Patients hold two grips while they practise walking. Each grip turns on an upright post, and your part carries both posts from the machine's cantilever.

Datum: the cantilever's centreline, at the arm's height, 184 mm behind the front face of the cantilever's nose plate. The cantilever has two upright steel blades, 5 mm thick, 40 mm either side of centre, and may be slotted up to 35 mm wide from above. The posts are steel, 50 mm in diameter, with their axes 324 mm ahead and 380 mm to each side; they can be bored. Legs and leads need the space from 214 mm ahead onward, out to 275 mm on each side.

Load: 500 N down on one or both grips, 650 mm ahead and 197 mm to the side, or swung open 545 mm ahead and 681 mm to the side. Two 2 mm sensor leads from each post must reach the cantilever protected. Indoors. 60 a year.

The load sits far ahead of the cantilever, so the arm is bent and twisted at once. A round tube suits both, and also hides the sensor leads.

One 32 × 3 mm tube in S355 does it, with two bends. It crosses the blades straight, turns forward 193 mm from centre, and runs to the posts at 30° to the direction of travel. That line clears the space for legs and leads by about 20 mm. The ends stop 10 mm short of the posts' axes, inside their bores, for welding.

The worst case is both grips swung open: 500 N × 641 mm = 320 N m between the blades, on 1,815 mm³, gives 176 MPa. Just outside the blades the twist comes on top: 500 N × 545 mm = 273 N m, on twice that modulus, is 75 MPa of shear, and √(176² + 3 × 75²) makes 219 MPa in all, 62% of the yield. The bends have a 64 mm radius, twice the diameter.

A 9 mm hole underneath, midway between the blades, lets the four leads out through a rubber grommet of 7 mm bore, which keeps them off the steel edge. It raises the nominal stress there to about 240 MPa, two thirds of the yield.

The part in CadQuery (millimetres):

```python
"""Rail arm."""

import math
import cadquery as cq

ARM_X = -226
ARM_D = 32
ARM_WALL = 3
ARM_R = 64
ARM_ANGLE = 30
ARM_SEAT = 10
PIVOT_X = -550
PIVOT_Y = 380
SENSOR_WAY = 9


def polar(radius, degrees):
    return cq.Vector(radius * math.cos(math.radians(degrees)), radius * math.sin(math.radians(degrees)), 0)


ARM_KNEE = PIVOT_Y - (ARM_X - PIVOT_X) * math.tan(math.radians(ARM_ANGLE))
ARM_TIP = cq.Vector(PIVOT_X - ARM_X, -PIVOT_Y, 0) + polar(ARM_SEAT, ARM_ANGLE)

# Distance from each knee to the ends of its bend
ARM_BEND = ARM_R * math.tan(math.radians((90 - ARM_ANGLE) / 2))
BEND_START = cq.Vector(0, -ARM_KNEE, 0) - polar(ARM_BEND, ARM_ANGLE)

ARM_PATH = (
    cq.Workplane("XY")
    .moveTo(ARM_TIP.x, ARM_TIP.y)
    .lineTo(BEND_START.x, BEND_START.y)
    .tangentArcPoint((0, -ARM_KNEE + ARM_BEND), relative=False)
    .lineTo(0, ARM_KNEE - ARM_BEND)
    .tangentArcPoint((BEND_START.x, -BEND_START.y), relative=False)
    .lineTo(ARM_TIP.x, -ARM_TIP.y)
)

arm = (
    cq.Workplane(cq.Plane(origin=ARM_TIP, xDir=(0, 0, 1), normal=polar(1, ARM_ANGLE)))
    .circle(ARM_D / 2)
    .circle(ARM_D / 2 - ARM_WALL)
    .sweep(ARM_PATH)
)

sensor_way = (
    cq.Workplane("XY", origin=(0, 0, -ARM_D / 2))
    .circle(SENSOR_WAY / 2)
    .extrude(2 * ARM_WALL)
)

result = arm.cut(sensor_way)
```
